The wearer of a prosthetic leg kneels on this cover, with 670 N as a rule and 1335 N at moments. From the knee axis (x right, y forward, z up) its face continues that of the neighbouring covers: on the centre line y = 41 mm at z = 0 and -18, 35 at z = 22, and 23.5 at the top, z = 33.7. Side covers begin at x = ±30 mm. The shin cover's rim lies at z = -24 mm, with a round-ended notch 40.8 mm wide down to z = -66.4 mm for this part to fill. Behind it, two frame ears (x = 22 to 30 mm each side) have fronts of 32 mm radius about the axis down to z = -19, then flat at y = 25.5 mm to z = -51 and sloping back to y = 22 at z = -59, and M2.5 threads in the frame's front, y = 22 mm, at x = ±25.5, z = -63. Between the ears a tooth sweeps a 37 mm radius, and below the axis a spring strut comes forward to y = 33.1 mm. At the top, the part that joins the thigh comes forward to y = 22.9 mm. Sweat and rain reach it; 50 a year.

Kneeling load has to reach the frame without touching what moves behind. I print the cap in PA12 powder: at 50 a year a mould doesn't pay, and the wall can vary in thickness freely.

The visible skin is 2 mm thick. A backing inside it fills the space down to the ears and lies on both, so the load goes straight into the frame. Between the ears the backing is hollowed to a radius of 37.8 mm and, below the axis, to y = 33.5 mm, which clears tooth and strut. On the centre line 3.2 mm remains at axis height. The full 1335 N is estimated to bring about 40 MPa, close to what the nylon bears, so this needs a test. When the wearer kneels, the tooth stands right behind this wall, 0.8 mm away, and the full load may bend the wall in by about as much, so the test must also show that they don't touch.

A tongue 40 mm wide fills the notch with a 0.4 mm seam. Two tabs reach down to the threads. Their holes are 3.1 mm for M2.5, because the ears locate the cap in height and depth. Sideways only the screws do, within 0.3 mm, which the 0.4 mm seam allows.

CAD program (build123d, mm):

```python
"""Knee cap. The wearer kneels on it, so its wall has a backing that lies on both ears."""

import functools
import math
from build123d import *

KNEE_Z = 548
TUBE_SHOWN = (209, 294)
COARSE_HOLE = 3.1  # for M2.5 (ISO 273), where a printed piece is located elsewhere


def polar(r, angle):
    return r * math.cos(math.radians(angle)), r * math.sin(math.radians(angle))


FLANGE_TOP = 13
FLANGE_T = 4
RIM_Z = 15.6
FLANGE_SEAT = FLANGE_TOP - FLANGE_T
KNEE_CLAMP = (54, 35, 4)
PIVOT_HEAD = (13, 1)
KEY_AT = (0, 16.5)
KEY_D = 4
EAR_R, EAR_IN, EAR_OUT, NECK_HALF, FRAME_FILLET = 32, 22, 30, 22, 8
EAR_SLOT = (KEY_D + 0.1, 8.5)
TAPER_SIDE_Z = -126
BASE_OUT = 23.5
BASE_HALF = 17
CELL_H = 29
LOCK_AT = (12.5, -41.5)
CHEEK_Y, CHEEK_Z = 25.5, (-59, -51)  # the frame's front stands out below the ears' round: how far, and where it runs back
JACK_AT = (11, -61)
PORT_Y = (-41.6, -39.4)
PORT_CAP = (13, 1)
KNEE_CAP_SCREWS = [(25.5, -63), (-25.5, -63)]
SHIN_BALL_Z = TUBE_SHOWN[1] + KNEE_CLAMP[0] + RIM_Z
CELL_Z = SHIN_BALL_Z - FLANGE_SEAT - KNEE_Z
BASE_Z = CELL_Z + CELL_H
HOUSING = [(-197, -27, 27, 27, 3.5), (-149, -33, 30.5, 30.3, 3.4), (-114, -39, 33.5, 33.8, 3.4), (-80, -43, 36.5, 35.3, 3.5),
           (-55, -42.5, 38.5, 35, 3.7), (-36, -40, 40, 34.8, 3.9), (-18, -38, 41, 36, 4), (0, -37.5, 41, 36.5, 4),
           (12, -35.7, 39.4, 36.4, 3.9), (22, -31.4, 35, 35.6, 3.6), (29, -26, 29.4, 33.8, 3.2), (34, -20, 23, 30.8, 2.8),
           (37, -15, 17.5, 27.5, 2.5)]
COVER_WALL, SEAM = 2, 0.4
COVER_TOP = -24
CAP_BOSS_D = 9.5
DISH_D = 20
DISH_WALL = 1.2
KNEE_CAP_BACK, BIB_HALF, BIB_END = 23.5, 20, -66
KNEE_CAP_TAB = [(22, -67), (24.5, -67), (24.5, -60), (28, -52), (28, -20), (22, -20)]
TOOTH_WAY_R, ROD_WAY_Y = 37.8, 33.5  # the room in the knee cap for the drum's tooth and the spring rod
COVER_SCREW_Z = -160
RIB_Y, RIB_Z, RIB_W = (-12, 18), (-64, -58), 2.5  # ribs that steady the shin cover on the frame
PROP_X = 23.5
PROP_Y = -35.5
PROP_Z = (-80, -72)
PROP_RAMP = 12
BASE_EDGE = 1.8
BUTTON_Z = -80
MEMBRANE_D = 26
MEMBRANE_Y = -37.8


def eased(rows, count):
    """Rows at even steps, on curves that pass through the given rows without overshooting them."""
    rows = [(*r, 0, 0)[:7] for r in rows]
    steps = [math.hypot(b[0] - a[0], max(abs(v - u) for u, v in zip(a[1:4], b[1:4])) * 0.6) for a, b in zip(rows, rows[1:])]
    rates = [[(v - u) / h for u, v in zip(a, b)] for a, b, h in zip(rows, rows[1:], steps)]
    slopes = [rates[0], *([2 * p * q / (p + q) if p * q > 0 else 0 for p, q in zip(a, b)] for a, b in zip(rates, rates[1:])), rates[-1]]
    out = []
    for i in range(count):
        s, k = i * sum(steps) / (count - 1), 0
        while k < len(steps) - 1 and s > steps[k]:
            s, k = s - steps[k], k + 1
        t, h = s / steps[k], steps[k]
        out.append([(1 + 2 * t) * (1 - t) ** 2 * a + t * (1 - t) ** 2 * h * p + t * t * (3 - 2 * t) * b + t * t * (t - 1) * h * q
                    for a, b, p, q in zip(rows[k], rows[k + 1], slopes[k], slopes[k + 1])])
    return out


def on_row(row, angle):
    """The point of a row's outline at that angle: 0 is on the right, 90 in front. The share of a shoe last's shape and the middle in x are 0 for the knee."""
    z, back, front, half, full, last, middle = row
    c, s = polar(1, angle)
    full *= 1 - 0.2 * last * s
    size = (abs(c) ** full + abs(s) ** full) ** (-1 / full)
    half *= 1 + last * (0.12 * size * s - 0.13 * math.exp(-((size * s + 0.15) / 0.35) ** 2))
    return Vector(middle + half * size * c, (back + front) / 2 + (front - back) / 2 * size * s, z)


@functools.cache
def lofted(rows, inset):
    around = 28
    grid = [[on_row(row, 180 + (k + 0.5) * 360 / around) for k in range(around)] for row in eased(rows, max(20, 3 * len(rows) - 6))]
    wires = []
    for i, ring in enumerate(grid):
        below, above, points = grid[max(i - 1, 0)], grid[min(i + 1, len(grid) - 1)], []
        for k, point in enumerate(ring):
            out = (ring[(k + 1) % around] - ring[k - 1]).cross(above[k] - below[k]).normalized()
            if i in (0, len(grid) - 1):
                out = Vector(out.X, out.Y, 0) / (1 - out.Z ** 2)
            points.append(point - out * inset)
        wires.append(Wire([Edge.make_spline(points, periodic=True, parameters=list(range(around + 1)))]))
    return Solid.make_loft(wires)


def skin(rows, inset=0):
    """The smooth solid through the rows, or the one that lies inset within it."""
    return lofted(tuple(rows), inset)


def across(outline, x0=-100, x1=100):
    """A side view (y, z), drawn across from x0 to x1."""
    with BuildPart() as prism:
        with BuildSketch(Plane.YZ.offset(x0)):
            add(rounded([(*p, 0)[:3] for p in outline]) if isinstance(outline, list) else outline)
        extrude(amount=x1 - x0, dir=(1, 0, 0))
    return prism.part


def block(x, y, z):
    """The box between two values each of x, y and z."""
    return Solid.make_box(abs(x[1] - x[0]), abs(y[1] - y[0]), abs(z[1] - z[0]), Plane((min(x), min(y), min(z))))


def peg(at, along, d, length):
    return Solid.make_cylinder(d / 2, length, Plane(at, z_dir=along))


def rounded(points):
    """The face inside corners (x, y, radius)."""
    arcs = []
    for a, b, c in zip(points[-1:] + points, points, points[1:] + points[:1]):
        corner, r = Vector(*b[:2]), b[2]
        u, v = (Vector(*a[:2]) - corner).normalized(), (Vector(*c[:2]) - corner).normalized()
        half = math.acos(u.dot(v)) / 2
        arcs.append((corner + u * r / math.tan(half), corner + (u + v).normalized() * r * (1 / math.sin(half) - 1), corner + v * r / math.tan(half)))
    with BuildSketch() as sketch:
        with BuildLine():
            for arc, following, point in zip(arcs, arcs[1:] + arcs[:1], points):
                if point[2]:
                    ThreePointArc(*arc)
                Line(arc[2], following[0])
        make_face()
    face = sketch.face()
    return face if face.normal_at().Z > 0 else -face


def along_y(outline, y0, y1):
    """A view from behind (x, z), drawn through from y0 to y1."""
    with BuildPart() as prism:
        with BuildSketch(Plane.XZ.offset(-y0)):
            add(outline)
        extrude(amount=y1 - y0, dir=(0, 1, 0))
    return prism.part


def cut(*tools):
    """Takes these bodies out of the piece that is being built."""
    add(list(tools), mode=Mode.SUBTRACT)


def keep(region):
    """Keeps what lies in the region of the piece that is being built."""
    add(region, mode=Mode.INTERSECT)


def frame_side():
    with BuildSketch() as side:
        Circle(EAR_R)
        add(rounded([(-NECK_HALF, 0, 0), (-NECK_HALF, TAPER_SIDE_Z, 60), (-BASE_HALF, BASE_Z, 1), (BASE_HALF, BASE_Z, 1), (NECK_HALF, TAPER_SIDE_Z, 60),
                     (NECK_HALF, CHEEK_Z[0], FRAME_FILLET), (CHEEK_Y, CHEEK_Z[1], FRAME_FILLET), (CHEEK_Y, 0, 0)]))
        fillet(side.vertices().filter_by_position(Axis.Y, -EAR_R, -1), FRAME_FILLET)
    return side.face()


@functools.cache
def housing_shell():
    """The whole skin of the knee as one wall, with the bosses and ribs that stand inside it. The covers are cut from it."""
    with BuildPart() as room:
        add(skin(HOUSING, COVER_WALL))
        inside = [block((-50, 50), (-50, 50), (HOUSING[0][0] - 1, HOUSING[0][0] + COVER_WALL))]
        for side in (1, -1):
            inside += [peg((side * (EAR_OUT + PIVOT_HEAD[1]), 0, 0), (side, 0, 0), CAP_BOSS_D, 10), peg((side * BASE_OUT, 0, COVER_SCREW_Z), (side, 0, 0), CAP_BOSS_D, 10),
                       tongue(side, 50),
                       *[block((side * (EAR_OUT + 0.1), side * 40), (y - RIB_W / 2, y + RIB_W / 2), RIB_Z) for y in RIB_Y],
                       across([(-50, PROP_Z[0]), (PROP_Y, PROP_Z[0]), (PROP_Y, PROP_Z[1]), (PROP_Y - 4, PROP_Z[1] + PROP_RAMP), (-50, PROP_Z[1] + PROP_RAMP)], side * PROP_X - RIB_W, side * PROP_X + RIB_W)]
        cut(*inside, peg((EAR_OUT + SEAM, *LOCK_AT), (1, 0, 0), DISH_D + 2 * DISH_WALL, 10),
            peg((0, MEMBRANE_Y, BUTTON_Z), (0, -1, 0), MEMBRANE_D + 1, 10), peg((JACK_AT[0], PORT_Y[1], JACK_AT[1]), (0, -1, 0), PORT_CAP[0] + 2.5, 10))
    with BuildPart() as shell:
        add(skin(HOUSING))
        fillet(shell.faces().sort_by(Axis.Z)[0].edges(), BASE_EDGE)
        cut(room.part)
    return shell.part


def tongue(side, out):
    """A rib on each side cap, which closes the slot in the ear."""
    half = EAR_SLOT[0] / 2 - 0.2
    return block((side * (EAR_IN + 1), side * out), (-half, half), (KEY_AT[1] + KEY_D, EAR_R - 0.1))


def bib(grow):
    """The knee cap's tongue, which runs down the front of the shin cover."""
    half = BIB_HALF + grow
    return along_y(rounded([(-half, 0, 0), (-half, BIB_END - grow, half - 1), (half, BIB_END - grow, half - 1), (half, 0, 0)]), KNEE_CAP_BACK + 2, 60)


with BuildPart() as region:
    add([block((SEAM - EAR_OUT, EAR_OUT - SEAM), (KNEE_CAP_BACK, 60), (COVER_TOP + SEAM, 50)), bib(0)])
with BuildSketch() as way:
    Circle(TOOTH_WAY_R)
    Rectangle(ROD_WAY_Y, TOOTH_WAY_R, align=(Align.MIN, Align.MAX))
with BuildPart() as backing:
    add(skin(HOUSING, COVER_WALL / 2))
    keep(block((-EAR_OUT, EAR_OUT), (NECK_HALF, 60), (COVER_TOP + SEAM, 50)))
    cut(across(way.face(), -EAR_IN - SEAM, EAR_IN + SEAM))
with BuildPart() as cap:
    add([housing_shell(), backing.part])
    keep(region.part)
    add([across(KNEE_CAP_TAB, EAR_IN + 0.6, EAR_OUT - 1.7), across(KNEE_CAP_TAB, 1.7 - EAR_OUT, -EAR_IN - 0.6)])
    cut(across(frame_side()), *[peg((x, NECK_HALF - 1, z), (0, 1, 0), COARSE_HOLE, 6) for x, z in KNEE_CAP_SCREWS])

result = cap.part
```
